Directly after the motor of a valve drive comes a small double gear, 10,000 a year. It turns on a fixed 3 mm steel axle, between a plate at height 0 and a ceiling at 20.5 mm.

The motor's brass pinion has 12 teeth of module 0.5, shifted by +0.4 module. It lies 17 to 21 mm high, 17 mm from the axle. It gives 5.5 mNm at 1,800 rpm. The driven steel wheel has 54 teeth of module 0.6, shifted by -0.4, is 2.5 mm wide and 19.8 mm away. It normally sits 12.5 to 15 mm high. To free the valve by hand it is pushed down by 4.5 mm, and it must stay in mesh with this gear, so that it slides back without hunting for a tooth. Its own pinion, above it, leaves 15.3 mm of radius round our axle. Pressure angle is 20°; the box is greased and sees -30 to 50 °C.

Forces are tiny here. The motor pushes the wheel with 5.5 / 3 = 1.8 N, and the pinion passes on 25.7 / 3.6 = 7.1 N. Acetal carries that, runs well on a steel axle, and is moulded with both sets of teeth in one shot.

The distances give a 56-tooth wheel and a 12-tooth pinion. The pinion is shifted by 0.4 module against undercut. The wheel is 28.6 mm across and passes the neighbouring pinion by 1 mm.

The driven wheel drops to between 8 and 10.5 mm. My pinion starts at 9.7 mm, so 0.8 mm of mesh remains. The gear can rise 0.5 mm to the ceiling, which leaves 0.3 mm at worst: still in mesh, but with little to spare for tolerances. The teeth should start 1 mm lower, at 8.7 mm: that leaves 1.3 mm at worst and only shortens the foot below them. The pinion runs up to the wheel, which fills 17.5 to 20 mm.

Below the teeth a plain foot, 6 mm across, reaches down to the plate. Without it the gear could slide down its axle and out of mesh.

Only the top 7 mm of the bore, 3.15 mm wide, runs on the axle. Below that it widens to 3.45 mm, which lets the core pin draw.

The part in build123d (millimetres):

```python
"""First gear."""

from functools import cache
from math import acos, cos, degrees, pi, radians, sin, tan
from build123d import *

CUT = Mode.SUBTRACT
ON_AXIS = [(0, 0)]


def polar(r, angle, about=(0, 0)):
    return about[0] + r * cos(radians(angle)), about[1] + r * sin(radians(angle))


BOX_Z = 29
PLATE_T = 2.5
FLOOR_Z = BOX_Z + PLATE_T
PINION, SHIFT = 12, 0.4
STAGES = [(1.5, 66, 0.1), (1, 60, 0.12), (0.7, 68, 0.15), (0.6, 66, 0.18), (0.6, 54, 0.2), (0.5, 56, 0.2)]
BEARINGS = [195, 200, 118, 67, 10, -50]  # the way from each wheel to its pinion
WHEEL_Z = [(32.6, 41), (41.5, 46.5), (32.5, 38.5), (48, 51.5), (44, 46.5), (49, 51.5)]
PINION_Z = [None, (31.6, 41.5), (38.5, 47.2), (31.6, 48), (46.5, 51.5), (41.2, 49), (48.5, 52.5)]
AXLE_D = [None, 6, 4, 3, 3, 3, 2.3]
AXLE_GRIP = 0.02
AXLE_PLAY = [None, 0.05, 0.05, 0.05, 0.15, 0.15, -AXLE_GRIP]


def upward(faces):
    return Sketch([f if f.normal_at().Z > 0 else -f for f in faces])


def outline(corners, grow=0):
    """A polygon of (x, y) or (x, y, radius) corners."""
    with BuildSketch() as s:
        Polygon(*(c[:2] for c in corners), align=None)
        for x, y, *radius in corners:
            if radius:
                fillet(s.vertices().sort_by_distance((x, y, 0))[0], radius[0])
        if grow:
            offset(amount=grow)
    return upward(s.faces())


def circles(places, d):
    with BuildSketch() as s:
        with Locations(*places):
            Circle(d / 2)
    return s.sketch


def prism(sketch, z0, z1, draft=0, mode=Mode.ADD, plane=Plane.XY):
    """Extrudes a sketch from z0 to z1, up or down, narrowing by the draft."""
    solids = [Solid.extrude(f, (0, 0, z1 - z0)) for f in sketch.faces()]
    if draft:
        solids = [s.draft([f for f in s.faces() if abs(f.normal_at().Z) < 0.5], Plane.XY if z1 > z0 else -Plane.XY, draft) for s in solids]
    return add([s.moved(plane.location * Pos(0, 0, z0)) for s in solids], mode=mode)


def turned(profile, mode=Mode.ADD, place=Location()):
    """Revolves (r, z) corners about z."""
    return add(Solid.revolve(outline(profile).face().moved(Rot(90, 0, 0)), 360, Axis.Z).moved(place), mode=mode)


def teeth(stage, pinion, which=None):
    """Involute teeth at 20 degrees with round roots; a tooth of the pinion and a gap of the wheel face each other. which: the teeth of a sector."""
    m, z, backlash = STAGES[stage]
    z, shift, thin, phase = (PINION, SHIFT, 0, 180) if pinion else (z, -SHIFT, backlash, 180 / z)
    angle = radians(20)
    base, tip, root = m * z / 2 * cos(angle), m * (z / 2 + 1 + shift), m * (z / 2 - 1.25 + shift)
    low = max(base, root + m / 4)

    def at(k, side, r):
        roll = acos(min(base / r, 1))
        half = (pi / 2 + 2 * shift * tan(angle) - thin) / z + tan(angle) - angle - tan(roll) + roll
        return polar(r, BEARINGS[stage] + phase + 360 * k / z + side * degrees(half))

    edges = [Edge.make_line((0, 0), at(k, -1, low)) for k in (which[0], which[-1] + 1)] if which else []
    for k in which or range(z):
        edges += [Edge.make_three_point_arc(*(at(k, side, r) for r in (low, 0.6 * low + 0.4 * tip, tip))) for side in (-1, 1)]
        edges += [Edge.make_line(at(k, -1, tip), at(k, 1, tip)), Edge.make_three_point_arc(at(k, 1, low), at(k + 0.5, 0, root), at(k + 1, -1, low))]
    return upward([Face(Wire.combine(edges)[0])])


def stacked(levels, hole, z0=0):
    """A piece of levels (outline, from, to) round one hole."""
    with BuildPart() as p:
        for sketch, low, high in levels:
            prism(sketch, low - z0, high - z0)
        prism(hole, -100, 100, mode=CUT)
    return p.part


@cache
def gear_levels(k):
    levels = [(teeth(k - 1, True), *PINION_Z[k])] + ([(teeth(k, False), *WHEEL_Z[k])] if k < 6 else [])
    return levels + ([(circles(ON_AXIS, AXLE_D[k] + 5), FLOOR_Z + 0.1, WHEEL_Z[k][0])] if k == 2 else [])


def make_gear(k):
    return stacked(gear_levels(k), circles(ON_AXIS, AXLE_D[k] + AXLE_PLAY[k]), FLOOR_Z)


bore, low, run = (AXLE_D[5] + AXLE_PLAY[5]) / 2, PINION_Z[5][0] - FLOOR_Z, WHEEL_Z[5][1] - 7 - FLOOR_Z
with BuildPart() as p:
    add(make_gear(5))
    prism(circles(ON_AXIS, 6), low, 0.1, 1)  # stand-off
    turned([(0, 0), (bore + 0.15, 0), (bore, run), (0, run)], CUT)

result = p.part
```
